- Floor and front of a cover box round a field vehicle's front drives.
- Datum: the front axle line, at the vehicle's middle.
- Two side walls stand with their inner faces 201.5 mm left and right. They reach 45 mm below the axle, 213 mm behind it and 248 mm ahead, with a 100 mm radius at the lower front corner. The front is closed up to 205 mm above the axle, except at its upper corners: there the walls are cut away, 38 mm back and 22 mm down, and the opening runs on round the corner into the front.
- A chain cover pokes down through the floor. It is 160 mm wide across the vehicle and, at floor level, 157 mm long, centred under the axle.
- Two brake levers hang about 205 mm behind the axle, 120 mm left and right, their tips 55 mm above the floor. A hand must reach them from below.
- It meets stubble, stones and wet soil.
- 100 a year, without press tools.

Floor and front in one piece save a seam at the corner that meets the stubble first. The sheet is 1.5 mm DC01, 403 mm wide to fit between the walls. It is rolled to the walls' 100 mm outside radius, which needs no tool of its own and lets stems slide under.

All openings are cut flat by laser before rolling:
- A window of 166 × 170 mm under the axle leaves 3 mm beside the chain cover and about 6 mm ahead and behind.
- Two slots of 110 × 50 mm, centred 125 mm left and right and 170 mm behind the axle, let a hand up just ahead of the brake levers. A strip of 18 mm stays behind them, so the rear edge isn't broken.

The front's upper corners are cut away by 48 × 22 mm, as deep as the walls' cuts that they carry on. The sheet has no flanges: its long edges are welded to the side walls, which stiffen it.

The model, in CadQuery:

```python
"""Box wrapper."""

import cadquery as cq

WHEEL_R = 325
WHEELBASE = 770
AXLE_Y = WHEELBASE / 2
SIDES = (-1, 1)
BOX_W, BOX_T, BOX_FRONT, BOX_REAR = 406, 1.5, -633, -172
BOX_Z = 280
BOX_TOP = 530
BOX_R = 100
BOX_CORNER_W = 48
BOX_CORNER_H = 22
BOX_WINDOW = (166, 170)  # lets the chain case through
BOX_HAND_HOLE, BOX_HAND_AT = (110, 50), (125, -215)  # under the brakes' levers

t, half = BOX_T, BOX_W / 2 - BOX_T
front, rear = BOX_FRONT + AXLE_Y, BOX_REAR + AXLE_Y
under, top = BOX_Z - WHEEL_R, BOX_TOP - WHEEL_R

# The folded sheet
wrapper = (
    cq.Workplane("YZ")
    .moveTo(front, top)
    .lineTo(front, under + BOX_R)
    .tangentArcPoint((BOX_R, -BOX_R))
    .lineTo(rear, under)
    .lineTo(rear, under + t)
    .lineTo(front + BOX_R, under + t)
    .tangentArcPoint((t - BOX_R, BOX_R - t))
    .lineTo(front + t, top)
    .close()
    .extrude(half, both=True)
)

# The front's upper corners
corners = (
    cq.Workplane("XY", origin=(0, front, top - BOX_CORNER_H / 2))
    .pushPoints([(s * (half - BOX_CORNER_W / 2), 0) for s in SIDES])
    .box(BOX_CORNER_W, 4 * t, BOX_CORNER_H)
)

# The openings in the bottom
window = (
    cq.Workplane("XY", origin=(0, 0, under))
    .rect(*BOX_WINDOW)
    .extrude(2 * t, both=True)
    .edges("|Z")
    .fillet(3)
)
hand_holes = (
    cq.Workplane("XY", origin=(0, 0, under))
    .pushPoints([(s * BOX_HAND_AT[0], BOX_HAND_AT[1] + AXLE_Y) for s in SIDES])
    .slot2D(*BOX_HAND_HOLE)
    .extrude(2 * t, both=True)
)

result = wrapper.cut(corners).cut(window).cut(hand_holes)
```
